We need the left cheek of a motorcycle centre stand's bracket, 2,000 a year. It hangs the bracket on the bike's M16 bolt and holds the return spring's pin.

Measure from the stand's pivot axis:
- M16 bolt: 94 mm ahead, 4 mm above.
- Cross plate, 6 mm thick, against the inner face: from 71 to 21 mm ahead, underside 15 mm below.
- Rear bar, end against the inner face: from 7 to 42 mm behind, 18 to 28 mm above.
- Spring pin, a 15 mm round bar lying crosswise: axis 29 mm straight above. The spring pulls it with up to 510 N.

The bolt puts up to 2.6 kN on this plate when loaded feet slip. It lives in rain and road salt.

The plate links four things in one plane, so a flat rectangle does it: 143 × 38 mm, laser cut from 6 mm S235, tumbled, welded and then powder coated.

The bottom edge is level with the cross plate's underside. The top edge, 23 mm above the pivot, covers the lower half of the rear bar's end and leaves the rest clear for a weld. The plate runs 26 mm behind the pivot, which gives the bar 19 mm of seam.

The bolt hole is 17 mm, fine clearance for M16, with 10.5 mm of steel above and below. Between bolt and cross plate the load bends the plate with 2.6 kN × 23 mm = 60 Nm, or 41 MPa over the 38 mm height.

The pin's circle cuts the top edge 1.5 mm deep and 9 mm wide. This shallow cradle places the pin for welding without a jig pin.

The model, in CadQuery:

```python
"""Near side plate."""

import cadquery as cq

PLATE = 6
SIDE_LENGTH, SIDE_HEIGHT = 143, 38
SIDE_REAR, SIDE_TOP = 26, 23  # behind and above the pivot axis, which is the origin
SIDE_FRONT, SIDE_BOTTOM = SIDE_REAR - SIDE_LENGTH, SIDE_TOP - SIDE_HEIGHT
BOLT_AT = (SIDE_FRONT + 23, SIDE_TOP - SIDE_HEIGHT / 2)
BOLT_HOLE = 17  # ISO 273 clearance for M16
PIN_D, PIN_AT = 15, (0, SIDE_TOP + 6)
holes = [(BOLT_AT, BOLT_HOLE), (PIN_AT, PIN_D)]

plate = (
    cq.Workplane("XY")
    .box(SIDE_LENGTH, SIDE_HEIGHT, PLATE, centered=False)
    .translate((SIDE_FRONT, SIDE_BOTTOM, 0))
)
for at, d in holes:
    plate = plate.cut(cq.Workplane("XY").moveTo(*at).circle(d / 2).extrude(PLATE))

result = plate
```
